Spare servo motors travel loose in crates, and their shaft ends must arrive clean and unmarked. This part covers the end on the way and is pulled off by hand before mounting. The shaft end is 14 mm across and 30 mm long, measured from its shoulder. It carries a key 5 mm wide that lies from 5 to 25 mm off the shoulder, with its top 9 mm from the shaft axis. The part must stay on when the crate is shaken, and must come off without a tool and without marking the ground surface. Make 4,000 a year.

It has to stretch a little, grip, and leave no mark, so I mould it in LDPE with a 1 mm wall.

The bore carries the mould's draft and uses it. It is 14.3 mm at the open end and about 13.7 mm at the closed end, so it slides on freely and tightens over the last half of the shaft. No separate gripping ribs are needed.

A hollow rib covers the key. Inside it is 5.5 mm wide and 9.4 mm from the axis at the mouth. At the key's far end, after draft, it is still just over 5 mm wide and 9.2 mm from the axis, so the key goes in without force.

A brim 23 mm across and 1.2 mm thick gives fingers a hold for pulling, and stiffens the mouth. The closed end is 1.3 mm thick, since it takes the knocks.

The model, in CadQuery:

```python
"""Shaft cap."""

import cadquery as cq

CAP_D, CAP_L, CAP_WALL, CAP_BRIM_D, CAP_BRIM_T, CAP_DRAFT = 16.3, 31.5, 1, 23, 1.2, 0.55
CAP_RIB_W, CAP_RIB_H, CAP_RIB_L = 7.5, 10.4, 29.5


def cap_form(inset):
    """The cap's outside, or with its wall as inset the room in it; z runs from the brim to the closed end."""
    body = (
        cq.Workplane("XY")
        .circle(CAP_D / 2 - inset)
        .extrude(CAP_L - inset * 1.3, taper=CAP_DRAFT)
        .faces(">Z")
        .edges()
        .fillet(1.6 - inset * 1.3)
    )
    rib_profile = (
        cq.Sketch()
        .push([(0, (CAP_RIB_H - inset) / 2)])
        .rect(CAP_RIB_W - 2 * inset, CAP_RIB_H - inset)
        .reset()
        .vertices()
        .fillet(1.2 - inset)
        .reset()
    )
    rib = cq.Workplane("XY").placeSketch(rib_profile).extrude(CAP_RIB_L - inset, taper=CAP_DRAFT)
    return body.union(rib)


cap = cq.Workplane("XY").circle(CAP_BRIM_D / 2).extrude(CAP_BRIM_T).union(cap_form(0))

# the foot of the cap on the brim, without the brim's own rim
cap = (
    cap.edges()
    .filter(lambda e: abs(e.Center().z - CAP_BRIM_T) < 1e-3 and e.BoundingBox().xmax < CAP_D / 2 + 1)
    .fillet(0.3)
)

result = cap.cut(cap_form(CAP_WALL))
```
